Along each side of a load carrier's deck runs a steel beam. This part gives the side skirt, the lashing tabs and a side box something to screw to. 80 a year.

- Datum: x forward from midway between the axles; height 0 at the beam's underside. The beam's flat outer face is 40 mm high and runs from x = -1,060 to 1,160.
- All M6 screws come from outside at height -9. Skirt: x = -924, -902, -802, -328, -240, 965. Tabs: 12 mm either side of x = -866, 15 and 905. These need threads here; there is no access behind later.
- Box screws pass through at x = 96, 335, 432, 640 into the box's own threads.
- Each tab is 3 mm thick and 44 mm wide, and lies over the 2 mm skirt. Its 14 mm eye, at height -24, stays open.
- Each tab pulls upward with 820 N.
- Light cords should find holes along the free stretches. The skirt covers the line of the screws at x = -935 to -785, -350 to -225, -20 to 110, 298 to 445 and 850 to 985; the box's sheet lies against the back of it from x = 70 to 665.
- The tyre rises to height -43. Mud and rain.

The screws lie 9 mm below the beam, so a flat strip that laps the beam and hangs below it does the job without folds. I laser-cut it from 3 mm S235: 1,920 x 53 mm, 33 mm of it on the beam for the weld and 20 mm below. That ends 23 mm above the highest tyre.

Skirt and tab screws get 8.7 mm holes for M6 clinch nuts. Their 11 mm collars clear the beam's underside by 3.5 mm. Box screws get 6.6 mm clearance holes. The tab's pull acts 5 mm outside the strip's middle: 820 N x 5 mm over the 27 mm that the two nut holes leave of the tab's width is about 100 MPa.

The three lashing eyes cut 3 mm into the lower edge, so a hook passes. Cord holes of 7 mm follow a 60 mm pitch, left out wherever a screw is within 16 mm; 26 remain. Only 13 of them take a cord, all on the free stretches: the skirt covers 7, and the box's sheet closes 6 more from behind. Outline and cord holes are broken by 0.3 mm for hands and cords; the nut holes stay sharp so that the nuts grip. The strip has no handed features, so one piece serves both sides.

The model, in FreeCAD:

```python
"""Edge strip. The perforated strip that shows under the skirt.
X runs forward from midway between the axles; Y is the height above the ground, with the beam's underside at y = 753; Z is the thickness."""

import math
import FreeCAD as App
import Part
from FreeCAD import Vector

CLEAR = {3: 3.4, 4: 4.5, 5: 5.5, 6: 6.6, 8: 9, 10: 11, 12: 12.5, 14: 15}  # clearance holes
CLINCH_HOLE = 8.7
EDGE_BREAK = 0.3  # on the cut edges of sheet and tube that a hand meets
SKIRT_SCREW_Z, TAB_X, TAB_PITCH = 744, [-866, 15, 905], 24
SKIRT_SCREW_X = [-924, -902, -802, -328, -240, 965]
SIDE_BOX_SCREW_X = [96, 335, 432, 640]
STRIP_X, STRIP_Z, STRIP_T, STRIP_HOLE, STRIP_PITCH = (-935, 985), (733, 786), 3, 7, 60
TAB_EYE = 14
TAB_EYE_DROP = 15


def panel(u, v, thickness, radius):
    """A rectangular plate from u[0] to u[1] and from v[0] to v[1], with rounded corners."""
    plate = Part.makeBox(u[1] - u[0], v[1] - v[0], thickness, Vector(u[0], v[0], 0))
    corners = [e for e in plate.Edges if abs(e.CenterOfMass.z - thickness / 2) < 1e-3]
    return plate.makeFillet(radius, corners)


def both_ways(half):
    return -half, half


def circles(centres, d):
    return [Part.makeCylinder(d / 2, STRIP_T + 2, Vector(x, y, -1)) for x, y in centres]


def cut_edges(sheet, open_hole=0):
    """Where the two sides of a flat sheet meet its outline and the open holes of that diameter; other holes stay sharp, for clinch nuts and screw heads."""
    rims = [e for e in sheet.Edges if min(abs(e.CenterOfMass.z), abs(e.CenterOfMass.z - STRIP_T)) < 1e-3]
    return [e for e in rims if not e.isClosed() or math.isclose(2 * e.Curve.Radius, open_hole)]


TAB_SCREW_X = [x + dx for x in TAB_X for dx in both_ways(TAB_PITCH / 2)]

taken = SKIRT_SCREW_X + TAB_SCREW_X + SIDE_BOX_SCREW_X
lashing = [x for x in range(STRIP_X[1] - 10, STRIP_X[0], -STRIP_PITCH) if min(abs(x - other) for other in taken) > 16]

holes = []
for places, d in ((lashing, STRIP_HOLE), (SKIRT_SCREW_X + TAB_SCREW_X, CLINCH_HOLE), (SIDE_BOX_SCREW_X, CLEAR[6])):
    holes += circles([(x, SKIRT_SCREW_Z) for x in places], d)
holes += circles([(x, SKIRT_SCREW_Z - TAB_EYE_DROP) for x in TAB_X], TAB_EYE)

strip = panel(STRIP_X, STRIP_Z, STRIP_T, 3).cut(holes)

result = strip.makeChamfer(EDGE_BREAK, cut_edges(strip, STRIP_HOLE))
Part.show(result)
```
